Behind the touchscreen that a mannequin holds, both its hands need a firm hold. Distances are from the screen's centre line.

- The part is carried in the middle by a steel tongue, 60 mm wide and 4 mm thick, which is part of the screen's mount and will be powder coated with it.
- Each hand is a printed plastic palm, 24 mm square, which can have a pocket up to 14 mm across and 8 mm deep. The pockets' floors lie 112 mm either side of the centre.
- A screw through each palm, in line with the part, draws the hand on. The hand must not turn about that screw.
- A visitor may tug one hand with 100 N in any direction.
- It is out of sight. Indoors.
- One to each figure, 60 figures a year.

A hand that must not turn wants a square end, and square bar comes that way from the shelf. I saw 12 mm S235 bar to 224 mm, so that its ends stand on the floors of both pockets. It is welded across the tongue, and coated with it.

Each end has an M5 thread, 13 mm deep. In a 12 mm bar that leaves 3.5 mm of steel round the thread, and the bar still fits the palm's pocket.

Strength is no issue. The bar stands out 82 mm beyond the tongue. Taken 30 mm further out, in the hand, a tug of 100 N gives 11.2 N m on a section modulus of 288 mm³, or 39 MPa. An 8 mm bar would bear that too, but it would leave only 1.5 mm round the thread.

The model, in CadQuery:

```python
"""Hand bar."""

import cadquery as cq

HAND_BAR = 12
HAND_BAR_L = 224
THREAD_PITCH = {3: 0.5, 4: 0.7, 5: 0.8, 6: 1, 8: 1.25, 10: 1.5, 12: 1.75}


def tapped(at, m, length):
    """A hole with a full thread of that length, and room under the tap."""
    pitch = THREAD_PITCH[m]
    d = round(m - pitch + 0.001, 1)
    depth = round(length + 3 * pitch, 1)
    r, tip = d / 2, 0.3 * d
    profile = [
        (-0.6, 0),
        (-0.6, m / 2),
        (length, m / 2),
        (length, r),
        (depth, r),
        (depth + tip, 0),
    ]
    return (
        cq.Workplane("XY", origin=at)
        .polyline(profile)
        .close()
        .revolve(360, (0, 0, 0), (1, 0, 0))
    )


hole = tapped((-HAND_BAR_L / 2, 0, 0), 5, 13)

result = (
    cq.Workplane("XY")
    .box(HAND_BAR_L, HAND_BAR, HAND_BAR)
    .cut(hole)
    .cut(hole.rotate((0, 0, 0), (0, 0, 1), 180))
)
```
